We need a pin that props up the middle of a circuit board while parts are pressed onto it. Six stand on a flat steel table, 12 mm thick and without holes for them. The operator moves them by hand, without tools, whenever the board changes. With the board clamped, its underside is 75 mm above the table's top. The table rises and drops 30 mm at 100 mm/s, and the pins must stay where they were put.

The underside may already carry parts. The free spot for a pin can be 5 mm across among low parts, or 14 mm among parts that hang down 20 mm. Normal load is 2.5 N straight down; a nozzle driven hard into the board gives 160 N. We build 1,800 pins a year.

The pin has to stand on plain steel and move without tools, so a bought 12 x 3 magnet is glued into a pocket in its foot, flush with the underside. The foot is 20 in diameter and 10 high, which leaves 3.9 mm of wall round the pocket and something to grip. A pocket just the magnet's size has no room for glue: a magnet 0.1 over size doesn't go in, or stands proud and lets the pin rock. So the pocket is 12.2 x 3.2; the magnet is glued in on a flat, waxed steel plate, which draws it flush.

Height is 75, the distance from table to board. The shank is 12 thick, and its last 24 mm taper to a flat tip of 3, which fits the 5 mm spot. At 20 mm below the board the pin is 10.5 thick and passes between tall parts in a 14 mm gap.

The tip is the weakest section: 160 / 7.1 mm² = 23 MPa, little for 6061-T6. Aluminium also keeps the pin light for the magnet. Everything is round, so it is turned from bar in two chuckings, the second for the pocket, and anodised.

CAD program (FreeCAD, mm):

```python
"""Support pin."""

import FreeCAD as App
import Part
from FreeCAD import Vector

UP = Vector(0, 0, 1)
BOARD_Z = 900
CLAMP_LIFT = 5
TABLE_TOP = 800
TABLE_LIFT = 30
EDGE_LOW = TABLE_TOP + TABLE_LIFT - CLAMP_LIFT


def turned(profile):
    """A profile of (radius, z), revolved about the z axis."""
    corners = [Vector(r, 0, z) for r, z in profile]
    face = Part.Face(Part.makePolygon(corners + corners[:1]))
    return face.revolve(Vector(0, 0, 0), UP, 360)


def make_support_pin():
    height = BOARD_Z - EDGE_LOW  # from the table's top to the clamped board's underside, whatever the board's thickness; the conveyor's rails are set to the board's width before the pins, or the moving rail hits them
    pin = turned([(0, 0), (10, 0), (10, 10), (6, 14), (6, height - 24), (1.5, height), (0, height)])
    return pin.cut(Part.makeCylinder(12.2 / 2, 3.2))  # room for glue round and over the 12 x 3 magnet, which lies flush with the foot


result = make_support_pin()
Part.show(result)
```
